The left arm of our toy dinosaur is a short, bent, hollow limb in two halves that meet on a flat seam. You have the half that faces away from the body, the one people see. All positions are from the shoulder axis, on the seam.

The inner half has two sockets in its seam face, 3.8 mm across and 0.9 mm deep: one 13 mm forward and 2 mm down, one 35.5 mm forward and 32.5 mm up. Each has a clear way behind it for a 2.2 mm screw.

Three soft claws hang as one row from the hand's flat underside, 42.2 mm forward and 26.5 mm up. Their common neck, 2.2 × 6 mm, passes the underside across the seam. Its 3.2 × 7.6 mm flange starts 1.7 mm above that face. The halves must trap it against a 90 N pull, half of it on yours.

Falls from 0.85 m; 60,000 a year.

The visible half should show no screw heads, so it carries the posts and the screws come from the body side. It is moulded in ABS with a 1.5 mm wall, drawn square to the seam.

Two 4.6 mm posts with 1.75 mm pilot holes stand at the sockets. Each ends in a 3.6 mm spigot, 0.8 mm high, which lines up the seam before the screw bites.

The hand's underside is cut flat. Half of the claws' slot opens at the seam, 2.4 mm wide and 3.1 mm deep, so no side core is needed. The 1.5 mm wall fits under the flange with 0.2 mm to spare. The flange overlaps the slot by only 0.4 mm along each long side and 0.7 mm at the end, so the 90 N pull has to be tested.

The crease between the fingers is a step 2.8 mm from the seam. Beyond it the skin runs out nearly level, which looks like a groove but leaves no undercut.

The model, in build123d:

```python
"""Left outer arm."""

import math
from bisect import bisect
from collections import namedtuple
from functools import cache
from itertools import accumulate
from build123d import *

OUTER, INNER = -1, 1  # halves of a left limb; the right limb is its mirror image
DRAFT = 0.7  # degrees on ribs, bosses and end walls
THIN_WALL = 1.5  # arms, jaw, tail and inner parts
RIB = 1.2
LEAD_IN = 0.4  # chamfer on the inner half's shoulder peg
FAR = 45  # reach of features that end in the skin
Screw = namedtuple("Screw", "d length head head_high pilot clear post spigot spigot_high well floor")
BIG = Screw(2.6, 8, 4.9, 2.15, 2.05, 2.8, 5.4, 4.2, 1, 5.5, 2.6)
SMALL = Screw(2.2, 6.5, 4.2, 1.8, 1.75, 2.4, 4.6, 3.6, 0.8, 4.7, 2)
Form = namedtuple("Form", "rows count spots swells lean splay", defaults=((), (0.02, 0), 0))
SHOULDER_FACE = 25.5
SHOULDER_SEAT = 20
SHOULDER_PEG = 8
ARM_LUG, ARM_LUG_WIDE, ARM_LUG_RADII, ARM_LUG_DEEP = -42, 60, (6.1, 8.7), 4  # it runs in a curved slot of the torso and ends the swing
ARM = Form(count=38, spots=(6, 4), rows=(
    (10, 0), (6, 8, 6, -8, 6.5, 2.1, 0.5), (-2, 9, -2, -9, 7.5, 2.1, 0.5), (-12, 5, -15, -9, (6.5, 5), 2.1, 0.5), (-18, 4, -27, -10, (6.5, 5.5), 2.1, 0.5),
    (-20, 6, -36, -5, 7, 2.1, 0.5), (-20, 12, -35, 10, 7.5, 2.1, 0.5), (-20, 20, -33, 20, 7, 2.1, 0.5), (-18, 31, -33, 24, 8.5, 2.2, 0.5),
    (-27, 39, -34, 26, 9.5, 2.3, 0.5), (-39, 38, -36, 26, 9.5, 2.5, 0.5), (-46, 30, -37, 24, 9.5, 2.7, 0.5), (-46, 21, -37, 21, 9, 2.7, 0.5)),
    swells=(((-40, 0, 37), (9, 2.5, 7), (-0.3, 0, 0.4)),))
ARM_Y, ARM_FACE = 31, 5.2  # its seam from the robot's middle, and its shoulder face from that seam
ARM_SCREWS = [(-13, -2), (-35.5, 32.5)]
CLAWS = (-42.2, 26.5)
CLAW_NECK = (2.2, 6)
FINGER_CREASES = [(-30, 46), (-52, 46), (-52, 20), (-43, 20), (-43, 30), (-33, 33)], 2.8, 5.4


def blended(rows, count):
    """Evenly spaced sections on smooth curves through the rows."""
    pair = lambda v: v if isinstance(v, tuple) else (v, v)
    full = [[*r[:4], *pair(r[4]), *pair(r[5]), r[6]] if len(r) > 2 else None for r in rows]
    tips = [full[0] is None, full[-1] is None]
    for k, near in ((0, 1), (-1, -2)):
        full[k] = full[k] or [*rows[k], *rows[k], 0, 0, *full[near][6:]]
    moves = [(math.dist(a[:2], b[:2]), math.dist(a[2:4], b[2:4]), a[4] - b[4]) for a, b in zip(full, full[1:])]
    steps = [max(first, second) / 2 + math.hypot(first + second, 2 * wider) / 4 for first, second, wider in moves]
    rates = [[(v - u) / h for u, v in zip(a, b)] for a, b, h in zip(full, full[1:], steps)]
    between = [[(p * k + q * h) / (h + k) if i < 6 or p * q > 0 else 0 for i, (p, q) in enumerate(zip(a, b))]
               for a, b, h, k in zip(rates, rates[1:], steps, steps[1:])]
    slopes = [rates[0], *between, rates[-1]]
    for k in (0, -1):
        if tips[k]:
            rate, mid = [1.3 * v for v in rates[k]], full[k][8]
            dx, dz = rate[0] - rate[2], rate[1] - rate[3]
            slopes[k] = [dx * (1 - mid), dz * (1 - mid), -dx * mid, -dz * mid, rate[4], rate[5], 0, 0, 0]
    run, sections = [0, *accumulate(steps)], []
    for i in range(count):
        s = 1.2 * tips[0] + (run[-1] - 1.2 * sum(tips)) * i / (count - 1)
        k = min(bisect(run, s) - 1, len(steps) - 1)
        t, h = (s - run[k]) / steps[k], steps[k]
        weights = (1 + 2 * t) * (1 - t) ** 2, t * (1 - t) ** 2 * h, t * t * (3 - 2 * t), t * t * (t - 1) * h
        sections.append([sum(w * v for w, v in zip(weights, values)) for values in zip(full[k], slopes[k], full[k + 1], slopes[k + 1])])
    return sections


def outline(row, spots, lean):
    """Points round one section: from +y over its first end to -y, and back over its second end."""
    xa, za, xb, zb, left, right, full_a, full_b, mid = row
    a, b = Vector(xa, 0, za), Vector(xb, 0, zb)
    centre, points = b + (a - b) * mid, []
    for half, end, power, way, count in ((right, a, full_a, 1, spots[0]), (-left, a, full_a, -1, spots[0]), (-left, b, full_b, 1, spots[1]),
                                         (right, b, full_b, -1, spots[1])):
        high = (end - centre).length
        unit = [(math.cos(t) ** (2 / power), math.sin(t) ** (2 / power)) for t in (k * math.pi / 120 for k in range(61))]
        fine = [(c * half * (1 - lean[1] * s * high / abs(half)), s * (high - lean[0] * c * abs(half))) for c, s in unit][::way]
        turn = [abs(math.atan2(q[1] - p[1], abs(q[0] - p[0]))) for p, q in zip(fine, fine[1:])]
        run = [0, *accumulate(math.dist(p, q) / (high + abs(half)) + 0.2 * abs(v - u) for p, q, u, v in zip(fine, fine[1:], [turn[0], *turn], turn))]
        for k in range(count):
            i = bisect(run, s := run[-1] * k / count) - 1
            y, h = (u + (v - u) * (s - run[i]) / (run[i + 1] - run[i]) for u, v in zip(fine[i], fine[i + 1]))
            points.append(centre + (end - centre) * (h / high) + Vector(0, y, 0))
    return points


@cache
def surface(form):
    """The form's sections as rings of (point, outward normal)."""
    def swollen(p):
        for (x, y, z), (a, b, c), (dx, dy, dz) in form.swells:
            p += sum((Vector(dx, side * dy, dz) * math.exp(-((p.X - x) / a) ** 2 - ((p.Y - side * y) / b) ** 2 - ((p.Z - z) / c) ** 2)
                      for side in (-1, 1)), Vector())
        return p + Vector(0, form.splay * p.X, 0)

    net = [[swollen(p) for p in outline(row, form.spots, form.lean)] for row in blended(form.rows, form.count)]
    last, size = form.count - 1, len(net[0])
    normal = lambda i, j: (net[min(i + 1, last)][j] - net[max(i - 1, 0)][j]).cross(net[i][(j + 1) % size] - net[i][j - 1]).normalized()
    out = math.copysign(1, normal(last // 2, 0).Y)
    return [[(net[i][j], normal(i, j) * out) for j in range(size)] for i in range(form.count)]


@cache
def sculpt(form, inset, side, across="y"):
    """One side of a form, lofted inset under its skin. It runs a little past the parting."""
    a, b = form.spots
    first, last = {("y", -1): (a, 2 * a + b), ("y", 1): (-b, a), ("z", 1): (0, 2 * a), ("z", -1): (-2 * b, 0)}[across, side]
    past = 2 + (inset > 1.2 and a + b > 9)
    arcs = [[p - n * inset for p, n in (ring[j % len(ring)] for j in range(first - past, last + past + 1))] for ring in surface(form)]
    for k in (0, -1):
        centre = sum(arcs[k], Vector()) / len(arcs[k])
        square = sum(((p - centre).cross(q - centre) for p, q in zip(arcs[k], arcs[k][1:])), Vector()).normalized()
        arcs[k] = [p - square * (p - centre).dot(square) for p in arcs[k]]
    return Solid.make_loft([Wire([Edge.make_spline(arc, parameters=list(range(len(arc)))), Edge.make_line(arc[-1], arc[0])]) for arc in arcs])


def slope(degrees):
    return math.tan(math.radians(degrees))


def polar(radius, degrees, about=(0, 0)):
    return about[0] + radius * math.cos(math.radians(degrees)), about[1] + radius * math.sin(math.radians(degrees))


def box(u0, u1, v0, v1, r=0):
    return [(u0, v0, r), (u1, v0, r), (u1, v1, r), (u0, v1, r)]


def prism(corners, tip, root, along="y", draft=DRAFT, grow=0, at=None):
    """An outline of corners (u, v, radius) drawn out along an axis. It has its size at tip (or at), and widens toward root by the draft."""
    grow += slope(draft) * abs(root - (tip if at is None else at))
    flat = [Vector(*c[:2]) for c in corners]
    hand = math.copysign(1, sum(p.cross(q).Z for p, q in zip(flat, flat[1:] + flat[:1])))
    lift = lambda p, w=root: Vector(*{"x": (w, p.X, p.Y), "y": (p.X, w, p.Y), "z": (p.X, p.Y, w)}[along])
    bends = []
    for k, (corner, p) in enumerate(zip(corners, flat)):
        into, onto = (p - flat[k - 1]).normalized(), (flat[(k + 1) % len(flat)] - p).normalized()
        p += Vector(into.Y + onto.Y, -into.X - onto.X) * (hand * grow / (1 + into.dot(onto)))
        radius = corner[2] + grow * math.copysign(1, into.cross(onto).Z * hand) if corner[2:] and corner[2] else 0
        half = math.radians(into.get_angle(onto)) / 2
        leg, rise = radius * math.tan(half), radius * (1 / math.cos(half) - 1)
        bends.append([lift(q) for q in ((p - into * leg, p + (onto - into).normalized() * rise, p + onto * leg) if radius > 0 else (p,))])
    edges = [Edge.make_three_point_arc(*b) for b in bends if len(b) == 3] + [Edge.make_line(a[-1], b[0]) for a, b in zip(bends, bends[1:] + bends[:1])]
    face, way = Face(Wire(edges)), lift(Vector(), tip - root)
    face = face if face.normal_at().dot(way) > 0 else -face
    return Solid.extrude_taper(face, way, draft) if draft else Solid.extrude(face, way)


def turned(profile, at=(0, 0, 0), way=(0, 0, 1)):
    """A profile of (radius, height) revolved about an axis."""
    plane = Plane(at, z_dir=way).rotated((0, 0, 0))
    out = plane.x_dir.rotate(Axis((0, 0, 0), way), 37)
    return Solid.revolve(Face(Wire.make_polygon([plane.origin + out * r + plane.z_dir * h for r, h in profile])), 360, Axis(at, way))


def cone(tip, root, d, draft=DRAFT, lead=0, mouth=0):
    """A round post or hole, d across at its tip and wider toward its root; lead chamfers the tip, and mouth flares the root."""
    way = Vector(root) - Vector(tip)
    long, r = way.length, d / 2
    wide = r + long * slope(draft)
    return turned([(0, 0), *([(r - lead, 0), (r + lead * slope(draft), lead)] if lead else [(r, 0)]),
                   *([(wide - mouth * slope(draft), long - mouth), (wide + mouth, long)] if mouth else [(wide, long)]), (0, long)], tip, way)


def peg(place, tip, root, d, **more):
    """A cone along y at a place (x, z)."""
    return cone((place[0], tip, place[1]), (place[0], root, place[1]), d, **more)


def arc(place, tip, root, radii, middle, wide, at):
    """A drafted piece of a ring along y, wide degrees about its middle; its end faces are radial at y = at."""
    inner, outer = radii
    wedge = prism([place, *(polar(3 * outer, middle + k * wide / 2, place) for k in (-1, 0, 1))], tip, root, draft=0.55, at=at)
    return (peg(place, tip, root, 2 * outer) - peg(place, root, tip, 2 * (inner - abs(root - tip) * slope(DRAFT)))) & wedge


def pilot_post(at, way, screw, reach=FAR, spigot=None):
    """The post that a screw bites in. It ends at a face, and its spigot points along way to the screw's head."""
    high, r = screw.spigot_high if spigot is None else spigot, screw.post / 2
    top = [(screw.spigot / 2, 0), (screw.spigot / 2 - high * slope(DRAFT), high - 0.2), (screw.spigot / 2 - 0.2, high)] if high else []
    deep = min(reach, 8 * screw.pilot)
    tip = screw.pilot / 2 - (deep + high) * slope(0.55)
    floor = [(tip, -deep), (0, -deep), (0, -reach)] if deep < reach else [(tip, -reach)]
    return turned([*floor, (r + reach * slope(DRAFT), -reach), (r, 0), *top, (screw.pilot / 2 + 0.2, high), (screw.pilot / 2, high - 0.2)], at, way)


def well_post(at, way, screw, reach=FAR, seat=True):
    """The tube round a screw's well, with a seat for the spigot."""
    r, deep = screw.well / 2 + RIB, screw.spigot_high + 0.1
    mouth = [(screw.clear / 2, deep), (screw.spigot / 2 + 0.08, deep), (screw.spigot / 2 + 0.08, 0.2),
             (screw.spigot / 2 + 0.28, 0)] if seat else [(screw.clear / 2, 0)]
    return turned([(r, 0), (r + reach * slope(DRAFT), reach), (screw.clear / 2, reach), *mouth], at, way)


def well(at, way, screw, reach=FAR):
    return cone(Vector(at) + Vector(way) * screw.floor, Vector(at) + Vector(way) * reach, screw.well)


def crease(form, side, field, near, far):
    """What a lengthwise crease takes from the skin: a step at near, from which the skin runs out nearly level to far."""
    level = lambda y: Plane((0, side * y, 0), x_dir=(1, form.splay, 0), z_dir=(-form.splay, 1, 0))
    stretched = sculpt(form, 0, side).transform_geometry(Matrix([[1, 0, 0, 0], [-2 * form.splay, 3, 0, -2 * side * far], [0, 0, 1, 0]]))
    return (prism(field, -side * FAR, side * FAR, at=0) & half_space(level(near), side) & half_space(level(far + 0.5), -side)) - stretched


def half_space(parting, side):
    """All that lies on one side of a parting plane."""
    return Solid.make_box(900, 900, 200, parting).moved(Location(parting.from_local_coords((-450, -450, 100 * side - 100)) - parting.origin))


MIDDLE = Plane((0, 0, 0), x_dir=(1, 0, 0), z_dir=(0, 1, 0))


def hollow(skin, side, wall, parting=MIDDLE):
    """The bare half shell of a skin."""
    return (skin(0, side) & half_space(parting, side)) - skin(wall, side)


def inside(skin, side, wall, fittings):
    """Posts and ribs, ended in the middle of the wall."""
    return [solid for fitting in fittings for solid in (fitting & skin(wall / 2, side)).solids()]


@cache
def arm_skin(inset, side):
    x, z = CLAWS
    return sculpt(ARM, inset, side) - prism(box(x - 12, x + 6.6, z - 9, z), -6 * side, 15 * side, grow=inset, at=0, draft=1)


def arm_cuts(side):
    x, z = CLAWS
    openings = [prism(box(x - CLAW_NECK[0] / 2, x + CLAW_NECK[0] / 2, z - 0.5, z + THIN_WALL + 0.3), side * (CLAW_NECK[1] / 2 + 0.1), -side, grow=0.08)]
    if side == OUTER:
        return openings, []
    end = ARM_Y - SHOULDER_SEAT + 0.05
    return openings, [*(well((x, 0, z), (0, 1, 0), SMALL, 15) for x, z in ARM_SCREWS),
                      peg((0, 0), end - BIG.length, end, BIG.pilot - 0.1, draft=0.55, mouth=0.3)]


def arm_half(side):
    post = pilot_post if side == OUTER else well_post
    fittings = [post((x, 0, z), (0, 1, 0), SMALL, 15) for x, z in ARM_SCREWS]
    openings, wells = arm_cuts(side)
    end, face = ARM_Y - SHOULDER_SEAT + 0.05, ARM_Y - SHOULDER_FACE
    with BuildPart() as half:
        add(hollow(arm_skin, side, THIN_WALL))
        add(crease(ARM, side, *FINGER_CREASES), mode=Mode.SUBTRACT)
        add(inside(arm_skin, side, THIN_WALL, fittings))
        if side == INNER:  # flat shoulder face with the peg and the lug
            add(peg((0, 0), ARM_FACE - THIN_WALL, 9, 34, draft=0) & arm_skin(THIN_WALL / 2, side))
            add(peg((0, 0), ARM_FACE, 12, 28, draft=45), mode=Mode.SUBTRACT)
            add(peg((0, 0), end, ARM_FACE - 0.5, SHOULDER_PEG - 0.1, draft=0.55, lead=LEAD_IN))
            add(peg((0, 0), 1.2, ARM_FACE - 0.5, BIG.post))
            room = arm_skin(THIN_WALL / 2, side) & half_space(MIDDLE.offset(ARM_FACE - 0.5), OUTER)
            add(arc((0, 0), face + ARM_LUG_DEEP, 0, ARM_LUG_RADII, ARM_LUG, ARM_LUG_WIDE, face) - room)
        add(openings + wells, mode=Mode.SUBTRACT)
    return half.part


@cache
def make_left_outer_arm():
    return arm_half(OUTER)


result = make_left_outer_arm()
```
